The rear left leg of a drone is a tube that must come off its frame plate for repair. This piece stays on the plate and carries the leg.

- Plate: level, 5 mm thick, 6061 aluminium. It has two 2.1 mm holes, 10.5 mm each side of the point where the leg's axis meets its underside, on a line square to the leg's lean.
- Leg axis: for each 0.773 up it runs 0.602 forward and 0.200 inboard.
- Leg tube: 25.4 mm bore, its end 18 mm down the axis from the plate, with 4.5 mm holes through both walls at 42 mm, on a line that rises 0.250 for each 0.968 outboard.
- Landing puts 511 N upward on the foot, 121 mm sideways from that point.
- Mud and spray; 1,000 a year.

I want one permanent joint at the plate and one that unscrews at the leg. A length of 25 x 4 mm tube in 6061 does both: it slides into the leg and welds to a plate of the same alloy.

The moment at the plate is 511 N x 121 mm = 62 N·m. Over 1,206 mm³ that is 51 MPa, about half of what 6061 bears beside a weld.

The top is sawn at the angle of the leg, 39° from square, so it lies flat on the plate. Such a mitre gives the right lean only one way round. Two 2 mm pins in its end face, 21 mm apart, enter the plate's holes and hold the tube in place for welding, without a fixture. They also enter half a turn round, which would send the leg forward and inboard on its way down. So check before welding that the tube runs rearward and outboard from the plate.

The axis is 65 mm long, so 47 mm of it stands inside the leg. The 4 mm wall is thick enough to tap M4 on both sides at 42 mm.

The model, in OpenSCAD:

```openscad
// Leg spigot rear left. The origin is where the leg's axis meets the plate's underside; z runs up that axis, not upright, and x along the leg's screws.

$fn = 96;

HOOP_LEAN = 14.5;
LEG_RAKE = 53;
SPIGOT_D = 25;
SPIGOT_WALL = 4;
SPIGOT_L = 65;
SPIGOT_BOLT = 42;
SPIGOT_THREAD = [4, 6.5];  // diameter, depth
FOOT_PIN = [2, 8];  // two spring pins place each spigot for welding; they also fit half a turn round
eps = 0.01;

// The foot plate's upward direction, in the leg spigot's own frame.
spigot_mitre = [
    sin(HOOP_LEAN),
    cos(HOOP_LEAN) * cos(LEG_RAKE),
    cos(HOOP_LEAN) * sin(LEG_RAKE)
];

module ring(bore, outside, height) {
    difference() {
        cylinder(d = outside, h = height);
        translate([0, 0, -eps])
            cylinder(d = bore, h = height + 2 * eps);
    }
}

// A drilled hole, down from the origin, with the drill's point at its end.
module drilled(d, depth) {
    rotate_extrude()
        polygon([[0, eps], [d / 2, eps], [d / 2, 0.3 * d - depth], [0, -depth]]);
}

// Turns z to the mitre's upward direction and y to the mitre's short axis.
module on_mitre() {
    rotate([0, acos(spigot_mitre.z), atan2(spigot_mitre.y, spigot_mitre.x)])
        children();
}

module spigot_holes() {
    for (way = [1, -1])
        translate([way * (SPIGOT_D / 2 + eps), 0, -SPIGOT_BOLT])
            rotate([0, -way * 90, 0])
                cylinder(d = SPIGOT_THREAD[0], h = SPIGOT_THREAD[1] + eps);
}

// The two pins stand on the mitre's short axis, pointing into the foot plate.
module spigot_pin_holes() {
    for (way = [1, -1])
        translate([0, way * (SPIGOT_D - SPIGOT_WALL) / 2, 0])
            drilled(FOOT_PIN[0], FOOT_PIN[1] / 2 + 1);
}

difference() {
    translate([0, 0, -SPIGOT_L])
        ring(SPIGOT_D - 2 * SPIGOT_WALL, SPIGOT_D, SPIGOT_L + SPIGOT_D);
    on_mitre() {
        translate([-2 * SPIGOT_D, -2 * SPIGOT_D, 0])
            cube(4 * SPIGOT_D);
        spigot_pin_holes();
    }
    spigot_holes();
}
```
